Please design the lower deck of a folding quadcopter. Everything is measured from its centre, x right and y aft, seen from above with the nose toward you.

Four arm joints stand on top along the diagonals. Each takes four M2.5 screws on a 21 mm square, turned with the arm and centred 115.5 mm out. Folded arms hang from 134 mm outward, but the ends of their clamp bolts reach in to 130.6 mm just below the deck, so stay inside that.

M3 fixings:
- legs: x ±52, y ±67.5 and ±96.5
- camera tray: x ±12.5, y -57
- battery inlet: x ±15, y 82
- controller spacers: x ±26, y ±46
- battery spacers: x ±33, y ±55
- power board: x ±15.25, y ±15.25

Two 1.1 mm aerial leads pass down at x -52, y 23.

At proof load each joint pulls the deck outward with 344 N. In a hard landing the battery adds up to 80 N downward, and a leg up to 55 N upward, acting 42 mm outboard of its screws. Radio must pass, and live boards sit close above. Dry outdoor use, 200 a year.

The arms' load lies in the deck's plane, so a flat sheet does the job. I choose 2 mm phenolic laminate: it insulates, passes radio and can be routed complete, holes included.

The body is 135 x 222 mm, with four diagonal tabs 28 mm wide reaching 130 mm from the centre, 0.6 mm short of the folded arms' bolt ends. Less two 2.7 mm holes, a tab has (28 - 5.4) x 2 = 45 mm². The 344 N pull gives 7.6 MPa. Shared by four screws, it presses on each hole with 86 / (2.5 x 2) = 17 MPa.

M3 holes are 3.2 mm, and the aerial leads get a 5 mm hole. Two 24 x 12 mm vents lie fore and aft of the power board. Corners have 3 mm radii, which a router cutter can follow. The laminate is soft in bending, so the battery spacers need a sag test and the leg fixings a drop test.

CAD program (CadQuery, mm):

```python
"""Bottom plate."""

import math
import cadquery as cq

CLEAR = {2: 2.2, 2.5: 2.7, 3: 3.2}  # ISO 273, fine
PLATE_T = 2
PLATE_W, PLATE_L, PLATE_CORNER_R = 135, 222, 3
PLATE_SHOULDER = (59, 101)
TAB_W, TAB_ROOT, TAB_END = 28, 108, 130
SHELF_HOLES = (52, 92)
TRAY_HOLES = (66, 110)
VENT_SIZE, VENT_Y = (24, 12), 38  # bottom plate
ARM_ANGLES = (225, 315, 45, 135)
POST_R = 115.5
POST_PITCH = 21
LEG_X = 52
LEG_Y = 82
FLANGE_SCREWS = 29
CAMERA_SCREWS, CAMERA_SCREW_Y = 25, -57
PDB_HOLES = 30.5
INLET_Y = 82
INLET_SCREWS = 30
RECEIVER_X = -52
COAX_HOLE, COAX_HOLE_D = (RECEIVER_X, 23), 5


def turned(x, y, angle):
    c, s = math.cos(math.radians(angle)), math.sin(math.radians(angle))
    return x * c - y * s, x * s + y * c


def grid(pitch, at=(0, 0)):
    return [(at[0] + i * pitch[0] / 2, at[1] + j * pitch[1] / 2) for j in (-1, 1) for i in (-1, 1)]


POST_HOLES = [turned(x, y, a) for a in ARM_ANGLES for x, y in grid((POST_PITCH, POST_PITCH), (POST_R, 0))]
LEG_HOLES = [(x, y + side * FLANGE_SCREWS / 2) for x, y in grid((2 * LEG_X, 2 * LEG_Y)) for side in (-1, 1)]
CAMERA_HOLES = [(side * CAMERA_SCREWS / 2, CAMERA_SCREW_Y) for side in (-1, 1)]
INLET_HOLES = [(side * INLET_SCREWS / 2, INLET_Y) for side in (-1, 1)]
BOTTOM_M3_HOLES = LEG_HOLES + CAMERA_HOLES + INLET_HOLES + grid(SHELF_HOLES) + grid(TRAY_HOLES) + grid((PDB_HOLES, PDB_HOLES))


def plate_outline():
    waist = (PLATE_W / 2, PLATE_W / 2 - TAB_W / math.sqrt(2))
    corner = [waist, turned(TAB_END, -TAB_W / 2, 45), turned(TAB_END, TAB_W / 2, 45), turned(TAB_ROOT, TAB_W / 2, 45), PLATE_SHOULDER]
    right = [(x, -y) for x, y in corner[::-1]] + corner
    left = [(-x, y) for x, y in right[::-1]]
    return (
        cq.Workplane("XY")
        .polyline(right)
        .threePointArc((0, PLATE_L / 2), left[0])
        .polyline(left)
        .threePointArc((0, -PLATE_L / 2), right[0])
        .close()
    )


vents = (
    cq.Workplane("XY")
    .pushPoints([(0, VENT_Y), (0, -VENT_Y)])
    .rect(*VENT_SIZE)
    .extrude(PLATE_T)
    .edges("|Z")
    .fillet(PLATE_CORNER_R)
)

plate = plate_outline().extrude(PLATE_T).edges("|Z").fillet(PLATE_CORNER_R).cut(vents)
for holes, d in ((POST_HOLES, CLEAR[2.5]), (BOTTOM_M3_HOLES, CLEAR[3]), ([COAX_HOLE], COAX_HOLE_D)):
    plate = plate.faces(">Z").workplane(origin=(0, 0, PLATE_T)).pushPoints(holes).hole(d)

result = plate
```
